The front face of a drone's canopy has an opening that runs down to its lower edge, and it needs a neat closing piece that also marks the nose for the pilot.

Take the datum on the canopy's face, on the centreline, y up and z forward. The opening is 82 mm wide at its top, y = 41, and 84 mm wide at y = -20, where it runs out. Below y = -3 a body 66 mm wide passes through it and must stay free. Behind the face there is 20 mm of room.

No load but wind, spray and a hand wiping it. It lives in full sun and gets washed with pesticide residue on it. We need 2,000 a year.

This is a light cover that must keep its colour outdoors, so it is moulded in ASA, coloured through, and bonded on.

The face is 1.6 mm thick and overlaps the opening by 2 mm at the top and about 3 mm at the sides, which gives the adhesive a land. Two legs, 6 mm wide and reaching down to y = -19, cover the opening's lower edges. They stand 78 mm apart inside, 6 mm clear of the body on each side.

The middle is a closed dish sunk 10 mm, half the room available. At the face it is 81 mm wide, so it centres the trim in the opening with about 0.5 mm each side at the top. Its walls slope at 38°, which stiffens the panel and lets it leave the mould freely. Walls and floor are both about 1.8 mm, so they cool evenly.

The model, in CadQuery:

```python
"""Nose trim. A sunk bezel with two legs; z points forward, from the canopy's face."""

import cadquery as cq

TRIM_W = 88
TRIM_Z = (584, 627)

w, h = TRIM_W / 2, TRIM_Z[1] - TRIM_Z[0]
dish_w, dish_h, dish_y = 2 * (w - 3.5), h - 3, h / 2 - 1

trim = (
    cq.Workplane("XY")
    .polyline([
        (w - 5, 0), (w - 5, -19), (w + 1, -19), (w, h),
        (-w, h), (-w - 1, -19), (5 - w, -19), (5 - w, 0),
    ])
    .close()
    .extrude(1.6)
    .edges("|Z")
    .fillet(1)
)

dish = cq.Workplane("XY", origin=(0, dish_y, 0)).rect(dish_w, dish_h).extrude(-10, taper=38)
hollow = (
    cq.Workplane("XY", origin=(0, dish_y, 1.6))
    .rect(dish_w - 2, dish_h - 2)
    .extrude(-9.8, taper=38)
)

result = trim.union(dish).cut(hollow)
```
